Looms run lengthwise along each side of a low mobile robot, over the drive wheel's moving parts. Design the support that keeps them there, one design for both sides.

Datum: x from the wheel's axle, y from the robot's centre line, z from the floor. Two pillars with M6 studs stand at x = ±160, y = 328; each is split at z = 172 to clamp the support. With the wheel raised, the drive below reaches z = 168, and the lift above comes down to 211.

The tyre is 200 mm across, between y = 320 and 370. Its axle is normally at z = 100 and rises up to 14 mm. Up to three bundles, 12, 17 and 14 mm thick and about 2 kg together, must stay apart between y = 235 and 312. They need holding at least every 100 mm over a length of 360 mm. Fitters add and replace leads. The yearly number is 2,000.

There are 43 mm between the raised drive and the lift, and the thickest bundle takes 17 mm, so a flat plate is enough. Its underside clears the drive by 4 mm, so the ties' heads must lie on top. I cut it by laser from 3 mm aluminium 5052, 400 x 108 mm, with no bends. The same plate turned end for end serves the other side. A laser leaves sharp edges, and here looms bend over the ends and fitters reach in. So a brushing machine then breaks all edges of both faces by 0.5 mm, the slots' too.

Both pillars stand near the outer edge, so the plate overhangs inward. Two kilograms at about 60 mm give 1.2 N m, roughly 8 MPa if 50 mm of width works at each pillar. That leaves plenty for jolts.

A notch 184 mm long, from y = 316 outward, clears the tyre's inner face by 4 mm. With the wheel raised, the tyre is about 163 mm long at the plate's underside, so 10 mm remain at each end.

Cable ties pass through 25 slots of 10 x 4 mm, in five rows across and every 90 mm along. They form three lanes, each with slots 21 mm apart, which take the 17 mm bundle. A lead can be replaced by cutting only its own lane's ties.

The part in build123d (millimetres):

```python
"""Cable rail. Its underside is at z = 0 here, which is 172 above the floor."""

from build123d import *

SIDES = (1, -1)  # signs for the two sides of a middle
SIDE_PILLAR = (160, 328)
WHEEL_W = 50
TRACK = 690
WHEEL_WAY = 184
CABLE_RAIL = (400, 108)
CABLE_RAIL_Y = 282
CABLE_RAIL_T = 3
TIE_X = (-180, -90, 0, 90, 180)
LANES = (246, 267, 300)
LANE_W = 21
EDGE_BREAK = 0.5  # for the looms and the fitters' hands
CUT = Mode.SUBTRACT

slots = sorted({y + s * LANE_W / 2 for y in LANES for s in SIDES})
with BuildPart() as p:
    with BuildSketch():
        with Locations((0, CABLE_RAIL_Y)):
            RectangleRounded(*CABLE_RAIL, 6)
        with Locations((0, TRACK / 2)):
            RectangleRounded(WHEEL_WAY, WHEEL_W + 8, 4, mode=CUT)
        with Locations(*[(x, y) for x in TIE_X for y in slots]):
            SlotOverall(10, 4, mode=CUT)
        with Locations(*[(s * SIDE_PILLAR[0], SIDE_PILLAR[1]) for s in SIDES]):
            Circle(3.3, mode=CUT)
    extrude(amount=CABLE_RAIL_T)
    chamfer(p.edges().filter_by(Plane.XY), EDGE_BREAK)

result = p.part
```
